The only control on a toy robot's controller is a push button in the lid. A child presses it to stop the motor, so it must never jam or hold the switch down by itself.

Datum: the lid's top face, with depths downward.

- The lid is 1.5 mm thick. Its opening is 11.3 x 10.3 mm with the corners cut off, and the button sits flush in it.
- Below sits a tact switch. Its plunger is 3.4 mm across, with its top 3.2 mm down; it moves 0.25 mm at 3.5 N. The switch body, 6 mm square, begins 4.1 mm down.
- Two screw bosses, 5 mm across, hang from the lid 11 mm to either side of the button's centre, along its longer side.

The button goes in from below before the switch board and must not fall out at the top. Indoor use, 20,000 a year.

The switch's own spring returns the button, so it needs only a cap, a stop and a stem: one small ABS moulding.

The cap is 11 x 10 mm with 2 mm corner cuts, which leaves 0.15 mm all round. It stands 1.9 mm above a brim, and its top edge has a 0.3 mm chamfer. The brim is 1.2 mm wider on every side and keeps the button under the lid; it clears the screw bosses by 1.8 mm.

At rest the brim hangs 0.4 mm below the lid. Without that gap, a slightly high switch or a thick lid would press the plunger all the time. The 0.4 mm takes up such errors.

A 2.8 mm stem in the middle rests on the plunger. It ends 0.1 mm below the brim, so the stem alone touches the switch. The cap is hollow round it, with a 1.5 mm top, so that the top does not sink there. The stem is hollow too: 2.8 mm of solid ABS on the 1.5 mm top, where about 0.9 mm (60%) is the usual limit, would leave a sink mark in the middle of the button. A 1.2 mm hole runs from its lower end up to the underside of the top, 1.7 mm deep, and leaves it a 0.8 mm wall. It all draws straight, parted at the brim's upper face.

The part in build123d (millimetres):

```python
"""Button. It lies on the switch's plunger, flush with the lid; z = 0 is the top of the brim that keeps it under the lid."""

import math
from build123d import *

SUB = Mode.SUBTRACT
ADD = Mode.ADD
ON_BASE = (Align.CENTER, Align.CENTER, Align.MIN)
DRAFT = 1.0
LEAD_IN = 0.3
CASE_TOP = 58
WALL = 1.5
BUTTON_L = 11
BUTTON_W = 10
BUTTON_CORNER = 2
BUTTON_FLOAT = 0.4  # between its brim and the lid, so that no tolerance holds the switch down
SWITCH_H = 4.3
PLUNGER_D = 3.4
KEY_Z = 49.5
KEY_T = 1


def post(d, z0, z1, at=(0, 0), draft=0, mode=ADD):
    """A round post or hole, d across at z0, that narrows toward z1 by its draft."""
    tip = d / 2 - abs(z1 - z0) * math.tan(math.radians(draft))
    with Locations(Plane((*at, z0), x_dir=(1, 0, 0), z_dir=(0, 0, z1 - z0))):
        if draft:
            return Cone(d / 2, tip, abs(z1 - z0), align=ON_BASE, mode=mode)
        return Cylinder(d / 2, abs(z1 - z0), align=ON_BASE, mode=mode)


def prism(face, z0, z1, plane=Plane.XY, taper=0, mode=ADD):
    """A face on that plane, extruded from z0 to z1 along its normal."""
    return extrude(plane.offset(z0) * face, abs(z1 - z0), dir=plane.z_dir * math.copysign(1, z1 - z0), taper=taper, mode=mode)


def button_outline(more=0):
    face = Face.make_rect(BUTTON_L + 2 * more, BUTTON_W + 2 * more)
    return face.chamfer_2d(BUTTON_CORNER, BUTTON_CORNER, face.vertices())


top, plunger = WALL + BUTTON_FLOAT, KEY_Z + KEY_T + SWITCH_H - CASE_TOP + WALL + BUTTON_FLOAT
with BuildPart() as part:
    prism(button_outline(), 0, top)
    chamfer(part.faces().sort_by(Axis.Z)[-1].edges(), LEAD_IN)
    prism(button_outline(1.2), 0, -1.2)
    prism(button_outline(-1.3), -1.2, top - WALL, mode=SUB)
    post(PLUNGER_D - 0.6, top - WALL, plunger, draft=DRAFT)
    post(1.2, plunger, top - WALL, draft=DRAFT, mode=SUB)  # cores the stem, so that the top does not sink over it

result = part.part
```
